A buoy's foam float is held together by M10 stainless rods. If their nuts squeezed the foam, it would creep and the rods would come loose. We need a spacer round each rod that takes the nuts' force instead.

Measured down from the deck surface: a steel washer, 30 mm across with an 11 mm hole, lies at 0. The upper face of a stiff disc, 110 mm across with an 11 mm hole, lies at 106 mm. Your part fills the distance between them. The hole in the foam will be cut to suit, but must stay hidden under the washer.

A drogue's snatch pulls a rod down with 250 N, and a breaking wave can push it down with another 270 N; both reach your part through the washer. Sea water gets in round the rod. The part must stay in the foam when the rod is drawn out. Quantity: 24 a year.

The part is a plain spacer in compression, so it is sawn from thick-walled PVC tube. PVC doesn't corrode in sea water or against the stainless rod, and it can be glued into the foam.

The tube is 20 mm outside with a 4.5 mm wall. Its 11 mm bore matches the washer and the disc, and leaves 0.5 mm all round the rod. The washer reaches 5 mm past the tube on every side, which covers the hole in the foam.

The section is 219 mm², so even both loads together, 520 N, press it with only 2.4 MPa. The nuts' own force counts for more: at 30 N m, usual for M10, it would be about 15 kN, or 68 MPa, which crushes PVC. So the nuts must be tightened with only 2 N m beyond what it takes to run the lock nut down. That adds about 1 kN and makes 6.9 MPa in all, under the 10 MPa or so that PVC bears for years. The length is 106 mm, the full distance from washer to disc, so the nuts clamp hard parts only. The ends are square and need no further work.

CAD program (FreeCAD, mm):

```python
"""Rod sleeve. Its lower end, on the disc, lies on z = 0; its upper end, at the deck surface, on z = 106."""

import FreeCAD as App
import Part
from FreeCAD import Vector

DECK_T, MIDDLE_T = 50, 60
SLEEVE_D = 20
SLEEVE_WALL = 4.5
SPREADER_T = 4
SPREADER_Z = -DECK_T - MIDDLE_T
d = SLEEVE_D
bore = SLEEVE_D - 2 * SLEEVE_WALL
length = -SPREADER_Z - SPREADER_T

piece = Part.makeCylinder(d / 2, length).cut(Part.makeCylinder(bore / 2, length))

result = piece
Part.show(result)
```
